Inside a stud welding head, a small double-acting air piston drives the rod that pushes each stud into the chuck. Its cylinder has a 16 mm bore and runs 82 mm from floor to top plug, and the piston must travel 65 mm of that. Air at 6 bar enters below through a 5 mm hole in the wall, centred 5 mm above the floor. Above, it enters through a 2.4 mm hole in the plug's face, 4.2 mm off the axis. Neither may be shut off at the ends of travel. The 5 mm push rod comes up through the floor and ends in an M5 thread 12 mm long. One O-ring, 13.25 x 1.5, seals the piston. Ten are made a year.

Travel of 65 in 82 mm leaves a piston 17 mm long. It is turned from brass, which slides well in a steel bore. Lands, groove and thread come from one chucking, so the rod runs true.

The lower 8 mm are only 9 mm across. They stand on the floor and keep the first land above the air hole, which ends at 7.5 mm. On top, a 5 mm pip holds the face 1 mm off the plug and stays clear of its air hole. So air gets in at both ends of travel.

Two 3 mm lands of 15.85 mm guide the piston. The groove between them is 13.5 mm across and 2 wide, and squeezes the ring from 1.5 to 1.25 mm.

At 6 bar it pushes 121 N down and pulls 109 N up. The M5 thread is 11.5 mm deep for that.

The part in build123d (millimetres):

```python
"""Feed piston."""

import math
from build123d import *

UP = (0, 0, 1)
DOWN = (0, 0, -1)
BACK = (0, 1, 0)
RIGHT = (1, 0, 0)
BELOW = (Align.CENTER, Align.CENTER, Align.MAX)
PITCH = {3: 0.5, 4: 0.7, 5: 0.8, 6: 1.0, 8: 1.25}
LEAD_IN = 0.5
AIR_BORE = 16
FEED_PLAY = 0.15
SEAL_GROOVE = 13.5
SEAL_W = 2
PUSH_ROD_D = 5


def on(x, y, z, way=UP, along=None):
    """A place whose z axis points the given way, and whose x axis runs along."""
    return Plane((x, y, z), x_dir=along or (BACK if way[0] else RIGHT), z_dir=way).location


def drilled(places, d, depth, point=False):
    with Locations(*places):
        Cylinder(d / 2, depth, align=BELOW, mode=Mode.SUBTRACT)
        if point:
            with Locations((0, 0, -depth)):
                Cone(0, d / 2, d / 2 / math.tan(math.radians(59)), align=BELOW, mode=Mode.SUBTRACT)


def tap_drill(d, pitch=None):
    return round(d - (pitch or PITCH[d]) + 0.01, 1)


def tapped(places, d, depth, pitch=None):
    """A blind thread, with the tap drill's hole two pitches deeper."""
    drilled(places, d, depth)
    drilled(places, tap_drill(d, pitch), depth + 2 * (pitch or PITCH[d]))


def turned(*steps, z=0, edge=LEAD_IN, ends=None):
    """Revolves (diameter, length) steps upward from z. Ends and shoulders are chamfered; a step marked "groove" keeps square flanks."""
    low, high = ends or (edge, edge)
    points = [(0, z)]
    for k, (d, length, *_) in enumerate(steps):
        cuts = []
        for other, end in ((k - 1, low), (k + 1, high)):
            if not 0 <= other < len(steps):
                cuts.append(end)
            else:
                cuts.append(edge if len(steps[other]) == 2 and d - steps[other][0] > 3 * edge else 0)
        a, b = cuts
        points += [(d / 2 - a, z)] * bool(a) + [(d / 2, z + a), (d / 2, z + length - b)] + [(d / 2 - b, z + length)] * bool(b)
        z += length
    with BuildSketch(Plane.XZ) as half:
        Polygon(*points, (0, z), align=None)
    revolve(half.sketch, Axis.Z)


with BuildPart() as piston:
    turned((9, 8), (AIR_BORE - FEED_PLAY, 3), (SEAL_GROOVE, SEAL_W, "groove"), (AIR_BORE - FEED_PLAY, 3), (5, 1), edge=0.3)
    tapped([on(0, 0, 0, DOWN)], PUSH_ROD_D, 11.5)

result = piston.part
```
